The last gear of a mobile robot's wheel drive turns the wheel shaft at up to 245 rpm, with 15 N m continuous and 39 N m peak in both directions. It meshes with a 17-tooth, 20° pinion of module 1.25 at 56.25 mm centres; the pinion's teeth are 22 mm long. The shaft's seat is 30.045 mm, for a press fit in a 30 mm bore, with an 8 × 7 key, and ends at a collar. From that collar there are 21 mm along the shaft before another gear sweeps past. The housing's wall curves round the shaft's axis at 48.5 mm radius. Semi-fluid grease lubricates the mesh. We build 300 a year.

Centres and pinion give 73 teeth: 2 × 56.25 / 1.25 − 17. The tip radius is 46.9 mm, 1.6 mm inside the housing. I make the gear 16 mm wide, which leaves 5 mm to the passing gear. At peak torque the tooth force is 39 N m / 45.6 mm = 860 N. The flank pressure is then 190 × 2.5 × √(860 / (16 × 21.25) × 1.23) = about 840 MPa. That is too much for a plain unhardened steel, so the gear is 16MnCr5, hobbed and then case-hardened. The bore is ground after hardening, to true up the press seat. Its keyway is broached while the steel is soft, and both mouths are chamfered 0.5 mm to lead the shaft in. A plain disc without web or hub keeps the work before hardening to turning, broaching and hobbing.

The part in CadQuery (millimetres):

```python
"""Wheel gear."""

import math
import cadquery as cq

SLOW_MODULE = 1.25
WHEEL_GEAR_TEETH = 73
BACKLASH = 0.08
LEAD_IN = 0.5
GEAR_SEAT_D = 30
WHEEL_GEAR_W = 16
KEYS = {8: (2, 2, 1.2, 1), 12: (4, 4, 2.5, 1.8), 14: (5, 5, 3, 2.3), 16: (5, 5, 3, 2.3), 20: (6, 6, 3.5, 2.8), 25: (8, 7, 4, 3.3), 30: (8, 7, 4, 3.3)}  # DIN 6885 by shaft: width, height, depth in shaft and hub


def turned(points):
    """The half section through (diameter, z) points, revolved about z."""
    return cq.Workplane("XZ").polyline([(d / 2, z) for d, z in points]).close().revolve(360, (0, 0, 0), (0, 1, 0))


def polar(r, angle):
    return (r * math.cos(angle), r * math.sin(angle))


def gear_profile(module, teeth):
    """Involute teeth of 20 degrees, the first on +x; the root lies outside the base circle."""
    pitch = module * teeth / 2
    base, root, tip = pitch * math.cos(math.radians(20)), pitch - 1.25 * module, pitch + module

    def roll(r):
        angle = math.acos(base / r)
        return math.tan(angle) - angle

    def half(r):
        return (math.pi * module / 2 - BACKLASH) / (2 * pitch) + roll(pitch) - roll(r)

    step = 2 * math.pi / teeth
    profile = cq.Workplane("XY").moveTo(*polar(root, -half(root)))
    for k in range(teeth):
        middle = k * step
        profile = (
            profile
            .threePointArc(polar(pitch, middle - half(pitch)), polar(tip, middle - half(tip)))
            .threePointArc(polar(tip, middle), polar(tip, middle + half(tip)))
            .threePointArc(polar(pitch, middle + half(pitch)), polar(root, middle + half(root)))
            .threePointArc(polar(root, middle + step / 2), polar(root, middle + step - half(root)))
        )
    return profile.close()


def keyed_bore(d, z0, z1):
    """A chamfered bore with its keyway on +x."""
    width, _, _, depth = KEYS[d]
    bore = turned([(0, z0), (d + 2 * LEAD_IN, z0), (d, z0 + LEAD_IN), (d, z1 - LEAD_IN), (d + 2 * LEAD_IN, z1), (0, z1)])
    keyway = cq.Workplane("XY", origin=(0, 0, z0)).box(d / 2 + depth, width, z1 - z0, centered=(False, True, False))
    return bore.union(keyway)


def spur_gear(module, teeth, width, bore):
    return gear_profile(module, teeth).extrude(width).cut(keyed_bore(bore, 0, width))


WHEEL_GEAR = (SLOW_MODULE, WHEEL_GEAR_TEETH, WHEEL_GEAR_W, GEAR_SEAT_D)

result = spur_gear(*WHEEL_GEAR)
```
